The elbow drive of a small robot arm must be tied to the end of the upper arm's beam. From the elbow's axis, the drive is a cylinder of 55 mm with a 68 mm flange and four M3 screws on a 61.5 mm circle; 111.65 mm away the beam ends in a face 40 mm wide and 12.7 mm deep, level with the flange's seat, with two tapped M5 holes 6.5 mm and two 5 mm dowels 15 mm to each side of the middle. The drive can twist with 37 N m at its peak, and the stretched forearm bends the joint at the beam with 13.5 N m across the flat; a thin cover has to be screwed on round the drive. One arm per robot, 60 robots a year.

Flange and beam bear on one common plane, so a flat plate is enough: aluminium 6061-T6, 12.7 mm thick, cut by laser.

The 13.5 N m across the flat sets the thickness. In the row of dowels and screws only 19 mm of the 40 mm width remains, which gives 511 mm³ and 26 MPa. That is low, and a stiff elbow matters more here than weight. In the plane of the plate the dowels, 30 mm apart, take the 37 N m as 1,230 N each, or 63 MPa in shear.

The laser doesn't hold bearing fits. The 55 mm seat is therefore bored afterwards and the dowel holes are drilled and reamed in the same setting, so the elbow stays parallel and at its distance. The holes for the M3 and M5 screws are drilled too: at 3.4 and 5.5 mm they are less than half as wide as the plate is thick, which is too narrow for the laser.

Round the seat a ring 6.5 mm wide remains. Three M2.5 holes in its rim, at 90° steps, take the cover's screws. From there the plate runs straight to the beam's width.

The model, in OpenSCAD:

```openscad
// Upper arm ring. The elbow's axis is z, and the beam lies toward +x; flange and beam bear on the lower face, at z = 15.5.

$fn = 180;
eps = 0.01;

// clearance holes
CLEAR_3 = 3.4;
CLEAR_5 = 5.5;

DOWEL_PLAY = 0.03;
UPPER_ARM = 212;

// Large
flange = 68;
can = 55;
mount = 61.5;
bracket = 12.7;

MOUNT_Z = -38.5;
HUB_Z = 23;
WEB_X = 94;
WEB_HALF = 20;
WEB_SCREW_Y = 6.5;
WEB_DOWEL_Y = 15;
WEB_DOWEL = 5;
CAP_SCREW_ANGLES = [90, 180, 270];

z0 = -MOUNT_Z - HUB_Z;
t = bracket;

// A hole through the plate.
module through(diameter) {
    translate([0, 0, z0 - eps])
        cylinder(d = diameter, h = t + 2 * eps);
}

// What a bracket needs where it holds a motor can.
module can_seat() {
    through(can);
    for (a = [45 : 90 : 315])
        rotate(a) translate([mount / 2, 0, 0]) through(CLEAR_3);
}

// Radial holes on the ring that holds a can.
module rim_screws(radius, angles, diameter, depth, above = 3) {
    for (a = angles)
        rotate(a)
            translate([radius - depth, 0, z0 + t / 2])
                rotate([0, 90, 0])
                    cylinder(d = diameter, h = depth + above);
}

// The plan of a leg: round about the joint, then straight to half at start, and on to end.
module leg(radius, half, start, end) {
    turn = acos(radius / norm([start, half])) + atan2(half, start);
    x = radius * cos(turn);
    y = radius * sin(turn);
    circle(r = radius);
    polygon([[x, -y], [start, -half], [end, -half], [end, half], [start, half], [x, y]]);
}

module on_web(y) {
    for (side = [-1, 1])
        translate([UPPER_ARM - WEB_X - bracket / 2, side * y, 0]) children();
}

difference() {
    translate([0, 0, z0])
        linear_extrude(height = t)
            leg(flange / 2, WEB_HALF, 96, UPPER_ARM - WEB_X + 2);
    can_seat();
    on_web(WEB_SCREW_Y) through(CLEAR_5);
    on_web(WEB_DOWEL_Y) through(WEB_DOWEL + DOWEL_PLAY);
    rim_screws(flange / 2, CAP_SCREW_ANGLES, 2.5, 8);
}
```
